A mecanum wheel, 75 mm across, has nine free rollers held at their ends between two equal side parts. Design the side part for wheels whose rollers lean like a right-hand thread. A robot takes four, so we need 8,000 a year.

Datum is the wheel's axis. The part sits on a 17.9 mm spigot against a shoulder, and the shoulders for the two parts are 32 mm apart. In the shoulder are three M3 threads on a 25 mm circle and, opposite one of them, a 3 mm dowel 13 mm from the axis.

The roller axes pass 30.5 mm from the wheel's axis, midway between the two parts, 40° apart and at 45° to it. Each roller turns on a 2 mm pin. Its core is 34.8 mm long and needs 0.5 to 1 mm of end play. One roller may carry the wheel's whole 22 N, and push with 10 N along its own axis. Keep everything within 36 mm of the axis, clear of the floor.

Each roller end needs a small face square to its pin. I bend nine tabs by 45° out of one flat disc, so disc and supports are a single stamping. At 8,000 a year, with nine bends each, a progressive die is right. 5052-H32, 1.2 mm thick, takes a 1.2 mm bend radius, and relief slots end each bend cleanly.

The wheel's 22 N runs along the tab's width, its stiff direction. The 10 N along the roller bends one tab the weak way, about 5 mm from the bend: 10 × 5 / 1.65 = 30 MPa, against a yield of 193 MPa.

Facing tabs stand 35.6 mm apart, which gives the core 0.8 mm of play. That only holds if both plates sit at the same angle, so a 3.1 mm hole fits over the dowel while the screws have 3.4 mm holes.

The pin holes are 2.1 mm. The disc has a radius of 34 mm, and with their corners rounded the tabs reach 35.6 mm.

CAD program (FreeCAD, mm):

```python
"""Right wheel plate."""

import FreeCAD as App
import Part
from FreeCAD import Vector
from math import cos, radians, sin, sqrt, tan

CLEAR = {2.5: 2.9, 3: 3.4, 4: 4.5}  # clearance holes
WHEEL_R = 37.5
ROLLERS, ROLLER_ANGLE = 9, 45
ROLLER_D = 14
ROLLER_ORBIT = WHEEL_R - ROLLER_D / 2
CORE_L = 34.8
PIN_HOLE = 2.1
ROLLER_FLOAT = 0.8
TAB_SPAN = CORE_L + ROLLER_FLOAT  # between a roller's two tabs
PLATE_T, PLATE_R, PLATE_GAP, PLATE_BORE = 1.2, 34, 32, 18
TAB_IN, TAB_END, TAB_CORNER, TAB_BEND_R = 26, 2.5, 2.5, 1.2  # the tabs stay 1.9 inside the tread
RELIEF_W, RELIEF_L = 1.5, 1.5
SLANT = radians(ROLLER_ANGLE)
TAB_SETBACK = TAB_BEND_R * tan(SLANT / 2)
TAB_ROOT = TAB_SPAN / 2 / sin(SLANT) - PLATE_GAP / 2 - TAB_SETBACK  # where the bend begins
TAB_OUT = sqrt(PLATE_R**2 - TAB_ROOT**2)
TAB_HOLE = PLATE_GAP / 2 / sin(SLANT) - TAB_SPAN / 2 - TAB_SETBACK  # from the bend's end
CENTRE_PCD = 25
CENTRE_HOLES = 3
DOWEL_D = 3
DOWEL_ORBIT = 13
DOWEL_HOLE = DOWEL_D + 0.1

ORIGIN, X, Y, Z = Vector(0, 0, 0), Vector(1, 0, 0), Vector(0, 1, 0), Vector(0, 0, 1)


def polar(shape, count):
    """Copies of a shape, evenly spaced about the wheel's axis."""
    return [shape.rotated(ORIGIN, Z, i * 360 / count) for i in range(count)]


def plate_middle():
    """The flat middle of a left-hand wheel plate, up to the roots of its tabs."""
    # the gap beside a tab, with the bend relief at its corner
    x0, x1 = TAB_IN - RELIEF_W, TAB_IN
    far_x, far_y = x0 + PLATE_R, TAB_ROOT + PLATE_R
    relief_y = TAB_ROOT - RELIEF_L + RELIEF_W / 2
    arc = Part.Arc(
        Vector(x0, relief_y, 0),
        Vector((x0 + x1) / 2, TAB_ROOT - RELIEF_L, 0),
        Vector(x1, relief_y, 0),
    ).toShape()
    lines = Part.makePolygon([
        Vector(x1, relief_y, 0),
        Vector(x1, TAB_ROOT, 0),
        Vector(far_x, TAB_ROOT, 0),
        Vector(far_x, far_y, 0),
        Vector(x0, far_y, 0),
        Vector(x0, relief_y, 0),
    ])
    gap = Part.Face(Part.Wire([arc] + lines.Edges)).extrude(Vector(0, 0, PLATE_T))

    centre_hole = Part.makeCylinder(CLEAR[3] / 2, PLATE_T, Vector(CENTRE_PCD / 2, 0, 0))
    middle = Part.makeCylinder(PLATE_R, PLATE_T)
    for tool in polar(gap, ROLLERS) + polar(centre_hole, CENTRE_HOLES):
        middle = middle.cut(tool)
    middle = middle.cut(Part.makeCylinder(PLATE_BORE / 2, PLATE_T))
    return middle.cut(Part.makeCylinder(DOWEL_HOLE / 2, PLATE_T, Vector(-DOWEL_ORBIT, 0, 0)))


def tab_end():
    """A tab, from the end of its bend."""
    length = TAB_HOLE + TAB_END
    end = Part.makeBox(TAB_OUT - TAB_IN, length, PLATE_T, Vector(TAB_IN, 0, 0))
    corners = [
        e for e in end.Edges
        if e.BoundBox.ZLength > PLATE_T / 2 and e.CenterOfMass.y > length / 2
    ]
    end = end.makeFillet(TAB_CORNER, corners)
    return end.cut(Part.makeCylinder(PIN_HOLE / 2, PLATE_T, Vector(ROLLER_ORBIT, TAB_HOLE, 0)))


def make_left_wheel_plate():
    bend = Vector(0, TAB_ROOT, PLATE_T + TAB_BEND_R)
    root = Part.Face(Part.makePolygon([
        Vector(TAB_IN, TAB_ROOT, 0),
        Vector(TAB_OUT, TAB_ROOT, 0),
        Vector(TAB_OUT, TAB_ROOT, PLATE_T),
        Vector(TAB_IN, TAB_ROOT, PLATE_T),
        Vector(TAB_IN, TAB_ROOT, 0),
    ]))
    end = tab_end().translated(Vector(0, TAB_ROOT, 0)).rotated(bend, X, ROLLER_ANGLE)
    tab = root.revolve(bend, X, ROLLER_ANGLE).fuse(end).removeSplitter()
    return plate_middle().multiFuse(polar(tab, ROLLERS)).removeSplitter()


left = make_left_wheel_plate()
result = left.mirror(ORIGIN, Y)
Part.show(result)
```
